One end of a sealed, oil-filled transformer tank must cool the oil and also give way as the oil swells and shrinks.

- Opening in the tank's end: 581 mm wide and 974 mm high. The flat steel frame round it is free for 40 mm at the sides and 24 mm above and below.
- Heat: 1.97 kW into still air at up to 35 °C, at no more than 340 W/m².
- Oil movement: 11.3 litres, between -20 kPa with the oil at -10 °C and +10 kPa at 80 °C, both in the oil gauge on the tank's cover. The oil's own weight adds 6.5 kPa at the wall's mid height.
- Fault: 41.5 kPa at mid height. It may keep a set, but may not burst.
- Reach: at most 350 mm out from the frame. Two 9.5 mm rods will tie the outer edges together, 8 mm above and below the opening.
- Outdoors, in rain. 600 a year.

1970 W at 340 W/m² needs 5.8 m², nine times the area of a flat wall. Eleven hollow fins, 1000 mm high and 235 mm deep, give 11 x 2 x 0.235 = 5.2 m², and wall and fin tips 0.66 m².

The wall is folded from one coil of 1.52 mm S235, and the fins' ends are welded shut. The sheet has to flex: stiffness goes with the cube of thickness, so 2 mm sheet would be 2.3 times as stiff and more than double the pressure swing. At -20 kPa in the gauge the wall bears -13.5 kPa at mid height, and each fin holds 0.46 litre less than when flat. Over 0.235 m² that closes its 6.4 mm oil gap by 2 mm on average, about 3.7 mm in the middle and under 5 mm near the top, so oil still passes.

The pitch of 56 mm leaves 46.6 mm of air between fins. The wall laps the frame by 16 mm above and below and 39 mm at the sides, for a continuous seam.

The folds are the weak spot: an estimated 230 MPa at 80 °C, against a yield of 235, is still to be tested.

The part in FreeCAD (millimetres):

```python
"""End fin wall."""

import FreeCAD as App
import Part
from FreeCAD import Vector

WALL_H = 1006
WALL_RIM = 3
FIN_SHEET, FIN_GAP, FIN_DEPTH, FIN_PITCH = 1.52, 6.4, 235, 56
FIN_W = FIN_GAP + 2 * FIN_SHEET
FIN_TIP_R = 3.6
PINCH_L, PINCH_RAMP, PINCH = 20, 4, 1.1
END_FINS, END_MARGIN = 11, 45


def outline(points):
    """A closed face through the points."""
    return Part.Face(Part.makePolygon(points + points[:1]))


def wall_length(count, margin):
    return (count - 1) * FIN_PITCH + FIN_W + 2 * margin


def fin(inset):
    """One fin with its round tip and pinched ends; inset by the sheet, the oil in it."""
    half, high = FIN_W / 2 - inset, WALL_H / 2 - WALL_RIM - inset
    crease = WALL_H / 2 - WALL_RIM - PINCH_L
    end = [(half, crease - PINCH_RAMP), (half - PINCH, crease), (half - PINCH, high)]
    side = [(x, -z) for x, z in end[::-1]] + end
    side += [(-x, -z) for x, z in side]
    root = [(half, 0), (half, FIN_SHEET), (half - PINCH, FIN_SHEET + PINCH_RAMP)]  # the pinch runs out into the wall
    root += [(-x, y) for x, y in root[::-1]]
    tip, radius = FIN_SHEET + FIN_DEPTH - inset, FIN_TIP_R - inset

    body = Part.makeBox(2 * half, tip, 2 * high, Vector(-half, 0, -high))
    tip_edges = [e for e in body.Edges
                 if e.CenterOfMass.y > tip - 0.01 and abs(e.CenterOfMass.z) < 0.01]
    body = body.makeFillet(radius, tip_edges)
    pinched = outline([Vector(x, -1, z) for x, z in side]).extrude(Vector(0, tip + 2, 0))
    foot = outline([Vector(x, y, -high) for x, y in root]).extrude(Vector(0, 0, 2 * high))
    return body.common(pinched).fuse(foot).removeSplitter()


count = END_FINS
margin = END_MARGIN

spots = [Vector(margin + FIN_W / 2 + k * FIN_PITCH, 0, WALL_H / 2) for k in range(count)]
outside, inside = fin(0), fin(FIN_SHEET)
wall = Part.makeBox(wall_length(count, margin), FIN_SHEET, WALL_H)
wall = wall.fuse([outside.translated(spot) for spot in spots]).removeSplitter()
wall = wall.cut([inside.translated(spot) for spot in spots]).removeSplitter()

result = wall
Part.show(result)
```
